- Moves with the last section of a telescopic boom, holds the upper end of an energy chain, and leads the 14 mm cable on to the boom's tip.
- Datum: the front fixing screw; x rearward.
- Fixing: a flat steel arm with two M8 threads, at x = 0 and 70, beside the part, on its left as one looks forward. There is no other support.
- Chain bracket: 50 long, 40 wide, 30 high, centred at x = 1,170 and 25 mm out from the arm's face. It hangs from a surface 18 mm above the fixing screws, on two M5 screws 28 mm apart across the boom.
- Cable and chain add about 2 kg.
- Rain and vibration.
- Yearly need: 150.

The bracket hangs 1.1 m behind the last screw, so this is a long cantilever that also has to guide a cable. A closed tube does both. Rectangular tube of 50 × 40 × 2 mm is 46 × 36 mm inside, enough for the 40 × 30 mm bracket, and the cable lies protected in front of it.

Tube and load weigh about 5 kg. Over the free 1.18 m it sags by less than 1 mm, so S235 stock is ample. It is sawn to 1,275 mm, drilled, deburred and hot-dip galvanised, as electroplated zinc would hardly reach the inside of so long a tube.

The M8 screws clamp only the wall against the arm, through 9 mm holes. Opposite them, 15 mm holes let the heads and the key pass, so the tube isn't crushed. Two 5.5 mm holes in the upper wall take the bracket's screws.

The cable leaves over the front end, where vibration would chafe it through on a bare sawn edge. So the upper, lower and outer edges there are covered with rubber edge trim for 2 mm sheet, in lengths of 42, 42 and 32 mm, glued on before the cable is drawn in. The arm leaves no room for trim on the inner edge, but the front screw's head keeps the cable off it: the head stands 8 mm high, and the 11.5 mm above and below it are too little for a 14 mm cable to slip past.

The part in CadQuery (millimetres):

```python
"""Carrier tube. x runs rearward, y to the right, z up. The front fixing screw lies at x = -1440; y and z start in the tube's middle."""

import cadquery as cq

SIDES = (-1, 1)
CLEAR = {3: 3.4, 4: 4.5, 5: 5.5, 6: 6.6, 8: 9, 10: 11, 12: 13.5, 16: 17.5}  # ISO 273 clearance holes
CAP_HEAD = {3: 5.5, 4: 7, 5: 8.5, 6: 10, 8: 13, 10: 16, 12: 18}  # ISO 4762
CARRIER_TUBE = (50, 40, 2)
CARRIER_TUBE_X = (-1465, -190)  # the front end is deburred, and takes rubber edge trim where the cable leaves
CARRIER_BOLTS = (-1440, -1370)
CHAIN_X = (-1235, -270)
CHAIN_SCREWS = [(0, s * 14) for s in SIDES]

width, height, wall = CARRIER_TUBE
bolt_spots = [(x, 0) for x in CARRIER_BOLTS]

tube = (
    cq.Workplane("YZ", origin=(CARRIER_TUBE_X[0], 0, 0))
    .rect(width, height)
    .extrude(CARRIER_TUBE_X[1] - CARRIER_TUBE_X[0])
    .edges("|X")
    .fillet(2 * wall)
    .faces("<X or >X")
    .shell(-wall)
)
tube = tube.cut(cq.Workplane("XZ").pushPoints(bolt_spots).circle(CLEAR[8] / 2).extrude(width))
tube = tube.cut(cq.Workplane("XZ").pushPoints(bolt_spots).circle((CAP_HEAD[8] + 2) / 2).extrude(-width))  # way for the screws
tube = tube.cut(
    cq.Workplane("XY")
    .pushPoints([(CHAIN_X[1], y) for _, y in CHAIN_SCREWS])
    .circle(CLEAR[5] / 2)
    .extrude(height)
)

result = tube
```
